Design the cover that keeps metal powder out of a belt drive on one cheek of a robot's wrist fork. The cheek's outer face lies 48 mm from the arm's centreline; its outline is a disc of 59 mm radius about the wrist axis, on an arm 66 mm wide that runs back to 123 mm. Pulleys, idler and bearings rise up to 20.2 mm from that face, within 55 mm of the wrist axis and 30 mm of the arm's middle. M3 threads lie 64 mm behind the axis at ±28 mm, and 117 mm behind at ±26 mm. The cover must also shield half of the fork's root, where a fixed nose 130 mm across ends 1 mm behind the turning fork; a second cover shields the other half. 80 a year.

A shallow cap and half a collar have to be one thin piece, which suits powder printing in PA12 and would be awkward to mill.

The cap follows the cheek's outline and is 23 mm high with 2.5 mm walls. That leaves 20.5 mm inside, only about 0.3 mm over the tallest part, so the idler's screw must be fully seated.

The half collar is about 3 mm thick. It starts at the nose's radius of 65 mm, flares to 69 mm and runs 28 mm forward over the root. It stops 0.3 mm short of the middle plane, so two covers close round the fork without forcing each other apart.

Four 9 mm posts carry the screws' force straight to the cheek. The M3 heads sink into 6.5 mm bores and are only nipped up, since nylon creeps. The posts are 21 mm high, so that they run into the roof and close the bores off: at 19 mm they would end 1.5 mm below it, and powder that falls into a screw's bore would get over the post's rim to the belt. They are trimmed to the cap's rounded edge, since at this height they would stand out of it by about 2 mm.

CAD program (FreeCAD, mm):

```python
"""Wrist cover."""

import math
import FreeCAD as App
import Part
from FreeCAD import Vector

CLEAR = {3: 3.4, 4: 4.5, 5: 5.5, 6: 6.6, 8: 9, 10: 11, 12: 13.5, 16: 17.5}
SINK = {3: 6.5, 4: 8, 5: 9.5, 6: 11, 8: 14, 10: 17.5, 12: 20}
FOREARM_ROWS = [(14, 81), (140, 72.5), (314, 65)]  # distance along the forearm, and radius; the last radius is also the nose's
FORK_ROOT = -123
CHEEK_OUT = 48
CHEEK_R = 59
CHEEK_H = 33
WRIST_COVER_Y, WRIST_COVER_SCREWS = 71, [(x, side * z) for x, z in ((-64, 28), (-117, 26)) for side in (-1, 1)]


def corner_wire(points):
    """A closed outline; a third number rounds that corner."""
    corners = []
    for before, here, after in zip(points[-1:] + points[:-1], points, points[1:] + points[:1]):
        p, size = Vector(here[0], here[1], 0), here[2] if len(here) > 2 else 0
        a = (Vector(before[0], before[1], 0) - p).normalize()
        b = (Vector(after[0], after[1], 0) - p).normalize()
        half = a.getAngle(b) / 2
        back = size / math.tan(half) if size else 0
        middle = p + (a + b).normalize() * (size / math.sin(half) - size) if size else None
        corners.append((p + a * back, middle, p + b * back))
    edges = []
    for (start, middle, end), (following, _, _) in zip(corners, corners[1:] + corners[:1]):
        if middle is not None:
            edges.append(Part.Arc(start, middle, end).toShape())
        if (following - end).Length > 1e-6:
            edges.append(Part.LineSegment(end, following).toShape())
    return Part.Wire(edges)


def turned(points):
    """Revolves (radius, x, rounding) half a turn about the forearm's axis, over the top."""
    outline = corner_wire([(p[1], p[0]) + tuple(p[2:]) for p in points])
    return Part.Face(outline).revolve(Vector(0, 0, 0), Vector(1, 0, 0), 180)


def cheek_outline(z, inset=0):
    """A disc about the wrist axis on a straight arm."""
    r, h, f = CHEEK_R - inset, CHEEK_H - inset, 10 + inset
    left = FORK_ROOT + inset
    # centre of the fillet between the arm and the disc
    cy = h + f
    cx = -math.sqrt((r + f) ** 2 - cy ** 2)
    tx, ty = cx * r / (r + f), cy * r / (r + f)
    middle = Vector(cx, cy, 0) + (Vector(0, -1, 0) + Vector(-cx, -cy, 0).normalize()).normalize() * f
    edges = [
        Part.LineSegment(Vector(left, h, z), Vector(left, -h, z)),
        Part.LineSegment(Vector(left, -h, z), Vector(cx, -h, z)),
        Part.Arc(Vector(cx, -h, z), Vector(middle.x, -middle.y, z), Vector(tx, -ty, z)),
        Part.Arc(Vector(tx, -ty, z), Vector(r, 0, z), Vector(tx, ty, z)),
        Part.Arc(Vector(tx, ty, z), Vector(middle.x, middle.y, z), Vector(cx, h, z)),
        Part.LineSegment(Vector(cx, h, z), Vector(left, h, z)),
    ]
    return Part.Face(Part.Wire([e.toShape() for e in edges]))


def cheek_cap(z0, z1, radius, inset=0):
    """The cheek's outline as a block, its top edge rounded except at the fork's root."""
    block = cheek_outline(z0, inset).extrude(Vector(0, 0, z1 - z0))
    rim = [e for e in block.Edges
           if e.CenterOfMass.z > z1 - 0.01 and e.CenterOfMass.x > FORK_ROOT + inset + 1]
    return block.makeFillet(radius, rim)


def make_wrist_cover():
    """Closes one belt, and wraps half of the fork's root."""
    root, wall = FOREARM_ROWS[-1][1], 2.5
    skin = cheek_cap(CHEEK_OUT, WRIST_COVER_Y, 9)

    collar = turned([(root - 3, FORK_ROOT), (root, FORK_ROOT), (root + 4, FORK_ROOT + 14, 20), (root + 4, FORK_ROOT + 28, 1.5), (root + 1, FORK_ROOT + 28), (root + 1, FORK_ROOT + 14, 17)])
    collar = collar.common(Part.makeBox(200, 200, 99.7, Vector(-200, -100, 0.3)))
    cover = skin.fuse(collar).removeSplitter()

    room = cheek_cap(CHEEK_OUT - 1, WRIST_COVER_Y - wall, 9 - wall, wall)
    cover = cover.cut(room)

    posts = []
    bores = []
    for x, y in WRIST_COVER_SCREWS:
        post = Part.makeCylinder(4.5, 21, Vector(x, y, CHEEK_OUT))  # into the roof, so that no powder gets from the bores to the belt
        posts.append(post.common(skin))  # trims them to the cap's rounded edge
        bores.append(Part.makeCylinder(SINK[3] / 2, 20, Vector(x, y, CHEEK_OUT + 14)))
        bores.append(Part.makeCylinder(CLEAR[3] / 2, 14, Vector(x, y, CHEEK_OUT)))
    cover = cover.fuse(posts).removeSplitter()
    for bore in bores:
        cover = cover.cut(bore)
    return cover.removeSplitter()


result = make_wrist_cover()
Part.show(result)
```
